A drone's height radar turns inside a sealed housing. Your part is the cover, through which it looks all round at 24 GHz.

Heights start at the metal base's flange, 109 mm across.
- On the flange stands a spigot, 104.4 mm across and 9 mm high. It has a groove of 103.2 mm diameter from 0 to 2.5 mm, and above it an O-ring of 2 mm section in a groove of 101.5 mm diameter.
- The turning parts reach 115 mm high; they sweep a radius of up to 45 mm in the lower half and about 39 mm above.

The base has a vent, so no pressure builds up inside. Sun, rain, spray and flying grit hit the cover. It must keep water and dust out, and come off for repair. We build 10,000 a year.

Metal would block the radar, so the cover is plastic. ASA keeps its toughness in sunlight and moulds well. Its loss at 24 GHz is to be measured on first parts.

It is a plain cup, 109 mm across to match the flange and 125 mm high, which leaves 6 mm over the turning parts. Above the spigot the wall is 3.7 mm and even all round, so the beam meets the same thickness at every angle. That is half a wavelength in ASA (12.5 / √2.8 / 2 = 3.7 mm, at a permittivity of about 2.8), where the reflections from the wall's two faces cancel. A wall of 2 mm would be close to a quarter of the wavelength. That is the worst thickness, and throws back some 22% of the power on each pass. The thicker wall grows inward, and still clears the turning parts by 5 mm. Round the metal spigot, which leaves no room for more, it is about 2 mm. The outside narrows by 2 mm in radius toward the closed end, as draft.

A bead inside the rim snaps into the base's lower groove and holds by 0.35 mm all round. It stands 0.55 mm into the bore above it, a stretch of 1.1%, which is low enough to strip off the mould's core without a collapsing tool. It suffices because the vent keeps pressure off it. Above the bead the bore, 104.7 mm at the O-ring, squeezes it from 2 to 1.6 mm.

The cover can't be pulled off by hand for repair, so it is prised off. Spreading the rim by 0.35 mm takes some 650 N, as the thick wall above stiffens it, and the bead's upper slope of 30°, with a friction of 0.3, turns that into a straight pull of about 700 N. The rim has two notches opposite each other, 12 mm wide, 1.8 mm high and 1.2 mm deep from the outside, where a screwdriver with a 10 x 1.6 mm blade prises it off the flange, one side first. That takes about half the pull, 350 N. As the rim curves away from the notch's flat back, the blade bears on a depth of 1.1 mm on average, and presses on the notch with 350 / (10 x 1.1) = 32 MPa; ASA yields at about 45 MPa. A steeper slope of 54° would need a pull of 1.9 kN, and the blade would crush the notch with some 85 MPa.

The model, in FreeCAD:

```python
"""Radar dome. The base's flange, where the brief's heights start, lies at z = 27."""

import math
import FreeCAD as App
import Part
from FreeCAD import Vector

RADAR_D = 109
RADAR_L = 152
RADAR_FLANGE = 27


def outline(points):
    """The lines and arcs through corners (radius, height) or (radius, height, fillet), in order."""
    spots, corners, edges = [Vector(p[0], 0, p[1]) for p in points], [], []
    for k, (p, here) in enumerate(zip(points, spots)):
        if len(p) > 2:
            back = (spots[k - 1] - here).normalize()
            on = (spots[(k + 1) % len(spots)] - here).normalize()
            half = back.getAngle(on) / 2
            reach = p[2] / math.tan(half)
            middle = here + (back + on).normalize() * (p[2] / math.sin(half) - p[2])
            corners.append((here + back * reach, middle, here + on * reach))
        else:
            corners.append((here,))
    for corner, following in zip(corners, corners[1:] + corners[:1]):
        if len(corner) > 1:
            edges.append(Part.Arc(*corner).toShape())
        edges.append(Part.LineSegment(corner[-1], following[0]).toShape())
    return Part.Wire(edges)


def turned(profile):
    """A profile of (radius, height) corners, revolved about z."""
    return Part.Face(outline(profile)).revolve(Vector(0, 0, 0), Vector(0, 0, 1), 360)


SPIGOT_R = 52.2
SPIGOT_TOP = RADAR_FLANGE + 9
BEAD_GROOVE = (RADAR_FLANGE, RADAR_FLANGE + 2.5, 51.6)
WALL = 3.7  # half a wavelength in ASA at 24 GHz
NOTCH_DEPTH, NOTCH_W, NOTCH_H = 1.2, 12, 1.8  # for a screwdriver

r, bore, bead = RADAR_D / 2, SPIGOT_R + 0.1, BEAD_GROOVE[1]
dome = turned([(0, RADAR_L), (r - 16, RADAR_L), (r - 15, RADAR_L - 0.4), (r - 2, RADAR_L - 0.8, 10), (r, RADAR_FLANGE), (bore + 0.1, RADAR_FLANGE),
               (bore - 0.45, bead - 1), (bore - 0.45, bead - 0.45), (bore + 0.1, bead + 0.5), (bore, SPIGOT_TOP + 1, 0.8),
               (r - 0.2 - WALL, SPIGOT_TOP + 1), (r - 2 - WALL, RADAR_L - 0.6 - WALL, 10 - WALL), (0, RADAR_L - WALL)])
# notches in the rim, where the cover is prised off the flange
for x in (-r, r):
    dome = dome.cut(Part.makeBox(2 * NOTCH_DEPTH, NOTCH_W, 2 * NOTCH_H,
                                 Vector(x - NOTCH_DEPTH, -NOTCH_W / 2, RADAR_FLANGE - NOTCH_H)))

result = dome
Part.show(result)
```
